The nose of a survey drone comes off for access to its camera and video transmitter. Behind the joint, the pod's skin is one bead thick and cannot hold a screw.

Design the part that takes the nose's screws and carries the transmitter.

- Datum: nose station on the boom's axis; x aft, z up.
- It is glued behind the pod's end frame, whose rear face is at x 75.6. The pod there runs from z 48 to -50; keep 1 mm inside its outer surface.
- Four M3 screws come from the front, at y ±25, z 33.5 and y ±27, z -37.5. Their ends reach x 81.
- A hatch magnet's beam crosses above z 45.5.
- Transmitter: 24 x 24 x 7 mm, 12 g, 2 W, in the nose's air stream, centred at x 50.7 with its underside at z -24.
- Jolts of 30 g: a firm landing on hard ground puts 670 N on the 2.3 kg aircraft. The nose weighs under 0.1 kg.
- Six a year.

A ring that follows the pod's inside gives the glue a long joint and leaves the middle open for leads. It is 5 mm thick, the length of an M3 heat-set insert, and about 5 mm wide. Four 8 mm bosses hold the inserts. Its top is flat at z 45.2, which clears the magnet's beam by 0.3 mm.

The transmitter lies on a shelf 26 mm wide and 2 mm thick, which reaches 38 mm forward into the air stream. A bar across the ring carries its root.

PETG suits both the inserts and the transmitter's warmth. The ring prints flat with the shelf standing up, so the shelf bends across its layers. At 30 g the transmitter and the shelf's own 2.5 g make that 4.3 N × 24 mm / 17 mm³ = 6 MPa. About the bar's middle, 2.5 mm further back, the moment is 113 N·mm. It twists the bar, half of it on each side: 56 N·mm / 5 mm³ = 11 MPa in shear. The load also bends the bar along its layers, by at most 2.1 N × 29 mm / 3.3 mm³ = 18 MPa. PETG bears about 20 MPa between its layers in tension, 12 in shear, and 45 along them. All three hold, but the twist has hardly any margin: shelf and bar should be 3 mm thick, which halves it.

The model, in CadQuery:

```python
"""Nose ring. Carries the nose's inserts, and a shelf for the video transmitter."""

import math
import cadquery as cq

BOND = 0.2
SLIDE = 0.3  # gap between the ring's top and the magnet's beam
POD_SKIN = 0.6  # one bead, laid 0.5 wide
RIB = 0.6  # ribs and frames at the seams: two layers
EDGE = 0.8  # trailing edges
FAR = 400  # reach of a cut that goes right through
INSERT_D = 4
INSERT_L = 5
INSERT_BOSS = 8
E205_UPPER = [(1, 1.6), (4, 3.5), (10, 5.55), (20, 7.45), (34, 8.2), (50, 7.15), (70, 4.5), (85, 2.3), (100, 0)]  # Eppler 205
E205_LOWER = [(1, -1.2), (4, -1.85), (10, -2.3), (20, -2.45), (34, -2.2), (50, -1.75), (70, -1.15), (85, -0.65), (100, 0)]
ROOT_Y = 150
ROOT_X = 269
ROOT_CHORD = 230
WING_Z = 21
WING_DROP = 2.2  # incidence: per cent of the chord
NOSE_Z, POD_TIP_X = -7, 645
CROWN = [(24, 27), (75, 48), (180, 64), (292, 66.5), (392, 58.5), (490, 43), (568, 25), (POD_TIP_X, 0)]
BELLY = [(24, -34), (75, -50), (180, -61), (292, -62), (392, -57), (490, -42), (568, -24), (POD_TIP_X, 0)]
POD_ROWS = [  # y; x, z of the leading edge; x, z of the trailing edge; per cent of the crown and of the belly; chord of the wing section blended in
    (0, 0, NOSE_Z, POD_TIP_X, 0, 100, 100, 0),
    (16, 3, -7, 615, -1, 97, 97, 0),
    (33, 19, -7, 580, -1, 89, 88, 0),
    (50, 63, -6, 550, 0, 76, 70, 15),
    (66, 130, -3, 531, 2, 59, 46, 55),
    (80, 190, 2, 521, 5, 40, 23, 110),
    (97, 235, 9, 513, 9, 22, 7, 170),
    (121, 261, 17, 504, 13, 7, 1, 216),
    (ROOT_Y, ROOT_X, WING_Z, ROOT_X + ROOT_CHORD, WING_Z - ROOT_CHORD * WING_DROP / 100, 0, 0, ROOT_CHORD),
]
SEAMS = (75, 180, 292, 367, 490, 620)
NOSE_SCREWS = [(25, 33.5), (27, -37.5)]  # y, z
RING_T = INSERT_L
RING_W = 6
VIDEO_Z, VIDEO_SHELF = -24, (38, 26, 2)  # the video transmitter's shelf reaches into the nose
MAGNETS_X, MAGNET_DEPTH, MAGNET_BOSS = {"front": 112, "rear": 331}, 6, 4.5  # x where a magnet holds each hatch, its depth under the skin, how far its beam reaches below that
ALL = (-FAR, 3 * FAR)


def curve(knots, values):
    """The natural cubic spline through the values, as a function."""
    steps = [b - a for a, b in zip(knots, knots[1:])]
    slopes = [(b - a) / h for a, b, h in zip(values, values[1:], steps)]
    rows = [(0, 0)]
    for k in range(1, len(steps)):
        pivot = 2 * (steps[k - 1] + steps[k]) - steps[k - 1] * rows[-1][0]
        rows.append((steps[k] / pivot, (6 * (slopes[k] - slopes[k - 1]) - steps[k - 1] * rows[-1][1]) / pivot))
    bends = [0]
    for factor, rest in reversed(rows):
        bends = [rest - factor * bends[0], *bends]

    def at(t):
        k = sum(knot <= t for knot in knots[1:-1])
        b = (t - knots[k]) / steps[k]
        a = 1 - b
        return a * values[k] + b * values[k + 1] + ((a**3 - a) * bends[k] + (b**3 - b) * bends[k + 1]) * steps[k] ** 2 / 6

    return at


def profile(upper, lower, length):
    """Height of a round-nosed section at s, which runs from -1 (lower trailing edge) to 1 (upper); s squared is the share of the length."""
    knots = [-math.sqrt(x / length) for x, _ in reversed(lower)] + [0] + [math.sqrt(x / length) for x, _ in upper]
    return curve(knots, [z for _, z in reversed(lower)] + [0] + [z for _, z in upper])


def fair(rows):
    """The row at any place between the given ones, which count 0, 1, 2 and so on."""
    columns = [curve(range(len(rows)), column) for column in zip(*rows)]
    return lambda v: [column(v) for column in columns]


def spread(first, last, count):
    return [first + (last - first) * k / (count - 1) for k in range(count)]


def between(t, knots, values):
    return values[0] + (values[1] - values[0]) * (t - knots[0]) / (knots[1] - knots[0])


def solve(function, value, low, high):
    """Where a rising function reaches the value, or high if it never does."""
    for _ in range(40):
        middle = (low + high) / 2
        low, high = (middle, high) if function(middle) < value else (low, middle)
    return low


def inset(points, by):
    """A line of points moved to its right."""
    moved = []
    for k, (u, v) in enumerate(points):
        a, b = points[max(k - 1, 0)], points[min(k + 1, len(points) - 1)]
        length = math.dist(a, b)
        moved.append((u + by * (b[1] - a[1]) / length, v - by * (b[0] - a[0]) / length))
    return moved


def station(x):
    """The plane across the aircraft at x, drawn in (y, z)."""
    return cq.Workplane("YZ", origin=(x, 0, 0))


def block(xs, ys, zs):
    """A box between these bounds."""
    return cq.Workplane("XY", origin=(xs[0], ys[0], zs[0])).box(*(b - a for a, b in (xs, ys, zs)), centered=False)


E205 = profile(E205_UPPER, E205_LOWER, 100)
POD_FAIR, LAST_ROW = fair([(-y, *row) for y, *row in POD_ROWS[:0:-1]] + POD_ROWS), len(POD_ROWS) - 1
MIDDLE_LINE = profile(*([(x, z - between(x, (0, POD_TIP_X), (NOSE_Z, 0))) for x, z in line] for line in (CROWN, BELLY)), POD_TIP_X)


def pod_row(v):
    return POD_FAIR(LAST_ROW + v)


def pod_point(v, s):
    y, x0, z0, x1, z1, crown, belly, chord = pod_row(v)
    share = (crown + belly + (crown - belly) * s / math.hypot(s, 0.15)) / 200
    return cq.Vector(x0 + (x1 - x0) * s * s, y, z0 + (z1 - z0) * s * s + share * MIDDLE_LINE(s) + chord * E205(s) / 100 + EDGE / 2 * s * abs(s))


def pod_skin_at(x, v, upper):
    """(y, z) of the upper (1) or lower (-1) skin at a station."""
    row = pod_row(v)
    point = pod_point(v, upper * math.sqrt(max(x - row[1], 0) / (row[3] - row[1])))
    return point.y, point.z


def pod_outline(x, depth):
    """The half section at a station, so far inside the skin, as its upper and lower line."""
    last = solve(lambda v: pod_row(v)[1], x, 0, LAST_ROW)
    rows = spread(0, last, 11) if x > ROOT_X else [last * math.sin(math.radians(a)) for a in spread(0, 82, 11)]
    upper = inset([pod_skin_at(x, v, 1) for v in rows], depth)
    lower = inset([pod_skin_at(x, v, -1) for v in reversed(rows)], depth)
    return [(0, upper[0][1]), *upper[1:]], [*lower[:-1], (0, lower[-1][1])]


def pod_face(x, depth):
    upper, lower = pod_outline(x, depth)
    return (
        station(x)
        .spline(upper, parameters=list(range(len(upper))))
        .lineTo(*lower[0])
        .spline(lower, parameters=list(range(len(lower))))
        .close()
    )


def magnet_point(x):
    """Where the hatch's magnet meets the pod's."""
    return cq.Vector(x, 0, round(pod_skin_at(x, 0, 1)[1] - MAGNET_DEPTH))


RING_X = SEAMS[0] + RIB + BOND / 2
SHELF_Z = (VIDEO_Z - VIDEO_SHELF[2], VIDEO_Z)

opening = pod_face(RING_X, RING_W).extrude(RING_T).cut(block(ALL, ALL, SHELF_Z))
bosses = station(RING_X).pushPoints(NOSE_SCREWS).circle(INSERT_BOSS / 2).extrude(RING_T)
bores = station(RING_X).pushPoints(NOSE_SCREWS).circle(INSERT_D / 2).extrude(RING_T)

ring = (
    pod_face(RING_X, POD_SKIN + 2 * BOND)
    .extrude(RING_T)
    .cut(opening)
    .union(bosses)
    .cut(bores)
    .union(block((RING_X - VIDEO_SHELF[0], RING_X), (0, VIDEO_SHELF[1] / 2), SHELF_Z))
    .cut(block(ALL, ALL, (magnet_point(MAGNETS_X["front"]).z - MAGNET_BOSS - SLIDE, FAR)))
    .mirror("XZ", union=True)
)

result = ring
```
